The squeegee of a cleaning robot trails behind an upright pivot, swings 20° each way, and must come free if it catches on something. This part links the two.

Origin at the pivot, x ahead, y to both sides:
- pivot housing: 50 mm flange underneath, three M4 screws on a 41 mm circle; the post is 15 mm over its sleeve
- fixed stop: a 13 mm screw head at x −34
- squeegee bar: two M8 wing screws at (−254, ±110); hose elbow of 41 mm at (−260, 0)
- height casters: M10 stems at (−171, ±150)
- pitch screws, M6: (−241, 55) and (−270, ±45)
- splash guard, M6: (−128, ±45)
- centring springs' posts, M5: (−120, ±52)

When raised, about 3 kg hangs 260 mm behind the pivot. Dirty water, and hands that clean around it daily. 2,000 a year.

All these points lie in one plane, so the arm is a flat plate. Aluminium 5052 in 10 mm stands up to dirty water, adds little weight and is thick enough to be tapped for the M4, M5 and M6 screws. It is laser-cut, and its edges are broken before coating because hands meet them.

The stop works inside the plate: a curved slot, 14 mm wide at 34 mm radius, runs round the screw head and ends the swing at 20° each way. That slot is also the weakest section. About 23 mm of width remains beside it, and 30 N × 226 mm there gives 6,800 / (23 × 10² / 6) = 18 MPa.

The wing screws sit in 9 mm slots that are open to the rear. When the bar catches, it slides out with its screws and nothing breaks. A notch 46 mm wide, open to the rear as well, clears the hose elbow. Two windows are cut out between the hub and the bar.

CAD program (FreeCAD, mm):

```python
"""Squeegee carrier. Here the pivot stands at x = -5, so every x is 5 less than from the pivot; z is the height above the floor with the squeegee raised."""

import math
import FreeCAD as App
import Part
from FreeCAD import Vector

HOUSING_SCREW_R = 20.5
SWING_X, SWING, STOP_R, CARRIER_Z = -5, 20, 34, (94, 104)
PORT_X = -265
WING_SCREW = (-259, 110)
PITCH_SCREW = (-246, 55)
SMALL_CASTER_AT = (-176, 150)
HEEL_SCREW = (-275, 45)
GUARD_SCREW = (-133, 45)
SPRING_POST = (-125, 52)


def sin(a):
    return math.sin(math.radians(a))


def cos(a):
    return math.cos(math.radians(a))


def pairs(points):
    """Each (x, y) and its twin on the other side."""
    return [(x, side * y) for x, y in points for side in (-1, 1)]


def ring_of(count, r, first=0):
    return [(r * cos(first + 360 * k / count), r * sin(first + 360 * k / count)) for k in range(count)]


def outline(corners, z):
    """A face at height z from corners (x, y, radius)."""
    points = [Vector(x, y, z) for x, y, r in corners]
    runs = []
    for k, (x, y, r) in enumerate(corners):
        p = points[k]
        if not r:
            runs.append([p])
            continue
        a = (p - points[k - 1]).normalize()
        b = (points[(k + 1) % len(points)] - p).normalize()
        half = math.acos(a.dot(b)) / 2
        runs.append([p - a * (r * math.tan(half)),
                     p + (b - a).normalize() * (r * (1 / math.cos(half) - 1)),
                     p + b * (r * math.tan(half))])
    edges = []
    for run, after in zip(runs, runs[1:] + runs[:1]):
        if len(run) == 3:
            edges.append(Part.Arc(*run).toShape())
        if (after[0] - run[-1]).Length > 1e-6:
            edges.append(Part.LineSegment(run[-1], after[0]).toShape())
    return Part.Face(Part.Wire(edges))


def prism(corners, start, end):
    """The outline from height start to height end."""
    return outline(corners, start).extrude(Vector(0, 0, end - start))


def holes(points, d):
    """Drills of diameter d that go through the carrier."""
    return [Part.makeCylinder(d / 2, CARRIER_Z[1] - CARRIER_Z[0] + 2, Vector(x, y, CARRIER_Z[0] - 1)) for x, y in points]


def arc_slot(r, first, last, width):
    """A round-ended slot about the pivot, through the carrier."""
    z, w = CARRIER_Z[0] - 1, width / 2

    def at(radius, angle, along=0):
        return Vector(SWING_X + radius * cos(angle) - along * sin(angle), radius * sin(angle) + along * cos(angle), z)

    middle = (first + last) / 2
    arcs = [
        Part.Arc(at(r + w, first), at(r + w, middle), at(r + w, last)),
        Part.Arc(at(r + w, last), at(r, last, w), at(r - w, last)),
        Part.Arc(at(r - w, last), at(r - w, middle), at(r - w, first)),
        Part.Arc(at(r - w, first), at(r, first, -w), at(r + w, first)),
    ]
    face = Part.Face(Part.Wire([arc.toShape() for arc in arcs]))
    return face.extrude(Vector(0, 0, CARRIER_Z[1] - CARRIER_Z[0] + 2))


def lengthwise(half):
    """Corners (x, y) on the left side, from the rear forward, and their twins."""
    return [*half, *((c[0], -c[1], *c[2:]) for c in reversed(half))]


HEADS = {"Cap screw": {3: 5.5, 4: 7, 5: 8.5, 6: 10, 8: 13}, "Button screw": {3: 5.7, 4: 7.6, 5: 9.5, 6: 10.5}, "Flanged screw": {5: 11.8}}

(cx, cy), (wx, wy) = SMALL_CASTER_AT, WING_SCREW
slack = math.degrees(0.5 / STOP_R)
# Open to the rear: a bar that catches on something pulls out together with its wing screws
fork = [(-279, wy - 4.5, 3), (wx + 4.5, wy - 4.5, 4), (wx + 4.5, wy + 4.5, 4), (-279, wy + 4.5, 2)]
carrier = prism(lengthwise([(PORT_X, 23, 0), (-284, 23, 4), *fork, (-279, wy + 22, 8), (-222, 120, 30), (cx - 8, cy + 28, 20),
                            (cx + 26, cy + 12, 18), (-118, 70, 30), (-70, 32, 40), (SWING_X + 25, 26, 24)]),
                CARRIER_Z[0], CARRIER_Z[1])

cuts = holes([(PORT_X, 0)], 46)
for side in (-1, 1):
    cuts.append(prism([(-220, side * 18, 10), (-160, side * 18, 10), (-160, side * 105, 10), (-220, side * 85, 10)],
                      CARRIER_Z[0] - 1, CARRIER_Z[1] + 1))
cuts += holes([(SWING_X, 0)], 19)
cuts += holes([(SWING_X + u, v) for u, v in ring_of(3, HOUSING_SCREW_R, 0)], 4)
cuts += holes(pairs([SMALL_CASTER_AT]), 10.5)
cuts += holes(pairs([GUARD_SCREW, HEEL_SCREW]) + [PITCH_SCREW], 6)
cuts += holes(pairs([SPRING_POST]), 5)
cuts.append(arc_slot(STOP_R, 180 - SWING + slack, 180 + SWING - slack, HEADS["Cap screw"][8] + 1))

result = carrier.cut(cuts).removeSplitter()
Part.show(result)
```
